- Lets a 38 kHz infrared remote reach the receiver inside a drone's hull, and keeps rain out.
- Positions are from the hull's vertical axis and the floor. The window faces forward.
- Opening: 8.6 mm square with 0.6 mm corners, centred at z 81.5.
- Hull there: a cone, 39.5 mm in radius at z 65.5 and 36.2 at z 93.5, with a 1.2 mm wall.
- Above the opening, inside, a deck's underside lies at z 86.
- Receiver: 5 by 7 mm, bonded to the window's back, 34.5 mm forward of the axis.
- The inside should not be seen from the front.
- 60,000 are needed each year.

Polycarbonate can be tinted dark to the eye and still pass infrared, and injection moulding gives both optical faces at once. It is pulled along the line of sight, so no parting line crosses the view.

The front block is 8.5 mm square, 0.05 mm clear of the opening on each side, and its face follows the hull's cone so that it ends flush. Behind it a 12 by 9.8 mm flange fits the inside of the wall and is bonded there. A push from outside is then taken by the glue, and the window can't fall outward.

The deck leaves only 0.2 mm above the opening, so the flange is set 0.5 mm low: it ends just under z 86 and has its bonding width at the sides and below. The back is flat, for the receiver.

The model, in CadQuery:

```python
"""Window."""

import math
import cadquery as cq

PART = 65.5  # height of the parting line
WALL = 1.2
HUB_R, RIM_R, RIM_Z = 39.5, 36.2, 93.5
WINDOW, WINDOW_Z, WINDOW_BACK = 8.6, 81.5, 34.5
DRAFT = 0.6


def tan(degrees):
    return math.tan(math.radians(degrees))


def hub(inset=0):
    heights = (PART - 2, RIM_Z)
    wall = [(HUB_R - inset + (RIM_R - HUB_R) * (z - PART) / (RIM_Z - PART), z) for z in heights]
    return (
        cq.Workplane("XZ")
        .polyline([(0, heights[0]), *wall, (0, heights[1])])
        .close()
        .revolve(360, (0, 0), (0, 1))
    )


def window_prism(play=0):
    return (
        cq.Workplane("XZ", origin=(0, -WINDOW_BACK, WINDOW_Z))
        .rect(WINDOW - play, WINDOW - play)
        .extrude(HUB_R + 1 - WINDOW_BACK)
        .edges("|Y")
        .fillet(0.6)
    )


depth = HUB_R - WINDOW_BACK
grown = 2 * depth * tan(DRAFT)
flange = (
    cq.Workplane("XZ", origin=(0, -WINDOW_BACK, WINDOW_Z - 0.5))
    .rect(12 + grown, WINDOW + 1.2 + grown)
    .extrude(depth, taper=DRAFT)
    .intersect(hub(WALL + 0.03))
)

result = flange.union(window_prism(0.1).intersect(hub()))
```
